Please design the front panel of a clothes drawer. Five drawers sit one above the other, 201 mm apart, in an opening 716 wide, with 3 mm gaps all round. Heights below are from the panel's lower edge.

Strips 35 wide and 9 thick will frame its face along all four edges. Behind it stand two 15 mm drawer sides with inner faces 660 apart. Each has cams for bolts (5 mm hole, 11 mm of thread) at 46 and 138 high, 7.5 outside its inner face. A strip under the drawer's middle has one more, at 16.5. The bottom is a 4 mm sheet, 671 wide, with its underside at 27; it reaches 5.5 into this part. Two knobs, 360 apart at mid-height, are held from inside by M4 x 20 screws and need 8 mm of thread each.

At worst a child's 267 N hangs on the front. We make 100,000 a year, painted white.

The opening and gaps give 710 x 198 mm. I take 12 mm MDF, sawn, routed and drilled from the back only, then painted. The thickness follows from the fittings: a 20 mm knob screw passes 12 and leaves the 8 the knob needs, and the bolts' 11 mm thread just fits.

A blind hole for that thread would leave no useful floor, so the five 5 mm bolt holes go right through. All of them lie under the framing strips, which hide them.

The bottom's groove is 4.6 wide and 6 deep, which gives the 4 mm sheet room after painting. It is stopped at 677 mm long so that it doesn't show at the panel's ends, and its lower edge is level with the sheet's underside. The knob holes are 4.5 mm for M4. A 1 mm radius on the long edges takes off the sharpness where hands reach in.

CAD program (FreeCAD, mm):

```python
"""Drawer front. Its back is up. The framing strips cover the bolts' holes."""

import FreeCAD as App
import Part
from FreeCAD import Vector

WIDTH = 780
HEIGHT = 1180
TOP_T = 25
POST = 32
SKIRT_Z, RAIL_H = 105, 42  # floor to the lower rails; the front rail's height
EASE = 1  # radius on the long edges that a hand meets
BOARD = 15  # side panels and drawer walls
CASE_H = HEIGHT - TOP_T
INSIDE = WIDTH - 2 * POST
DRAWERS, GAP, KNOB_X = 5, 3, 180
FRONT_T = 12
BOX_Z = 9
GROOVE_W = 4.6
GROOVE = 6
SUPPORT_T = 18
CORNER_ZS = (46, 138)
PITCH = (CASE_H - SKIRT_Z - RAIL_H - GAP) / DRAWERS
FRONT_W, FRONT_H = INSIDE - 2 * GAP, PITCH - GAP
GROOVE_Z = BOX_Z + SUPPORT_T + GROOVE_W / 2
SLIDE_T = 12.7
SLIDE_FLOAT = 0.3  # a slide takes up to 0.5 more room than its thickness, and never less
ROOM_W = INSIDE - 2 * (SLIDE_T + SLIDE_FLOAT + BOARD)
CAM_AXIS = 7.5
BOLT_HOLE = 5
CLEAR = 4.5
BOTH = (-1, 1)  # left and right, or front and rear
FRONT_BOLTS = [(s * (ROOM_W / 2 + CAM_AXIS), z) for s in BOTH for z in CORNER_ZS] + [(0, BOX_Z + CAM_AXIS)]
KNOB_HOLES = [(s * KNOB_X, FRONT_H / 2) for s in BOTH]
FRONT_GROOVE_L = ROOM_W + 2 * GROOVE + GROOVE_W

# boards lie under z = 0, the face that is worked
front = Part.makeBox(FRONT_W, FRONT_H, FRONT_T, Vector(-FRONT_W / 2, 0, -FRONT_T))
long_edges = [e for e in front.Edges if abs(e.tangentAt(e.FirstParameter).x) > 0.99]
front = front.makeFillet(EASE, long_edges)

# stopped groove for the bottom
r = GROOVE_W / 2
x = FRONT_GROOVE_L / 2 - r
low, high = GROOVE_Z - r, GROOVE_Z + r
outline = Part.Wire([
    Part.LineSegment(Vector(-x, low, 0), Vector(x, low, 0)).toShape(),
    Part.Arc(Vector(x, low, 0), Vector(x + r, GROOVE_Z, 0), Vector(x, high, 0)).toShape(),
    Part.LineSegment(Vector(x, high, 0), Vector(-x, high, 0)).toShape(),
    Part.Arc(Vector(-x, high, 0), Vector(-x - r, GROOVE_Z, 0), Vector(-x, low, 0)).toShape(),
])
front = front.cut(Part.Face(outline).extrude(Vector(0, 0, -GROOVE)))

for points, diameter in ((FRONT_BOLTS, BOLT_HOLE), (KNOB_HOLES, CLEAR)):
    for px, py in points:
        front = front.cut(Part.makeCylinder(diameter / 2, FRONT_T + 2, Vector(px, py, -FRONT_T - 1)))

result = front
Part.show(result)
```
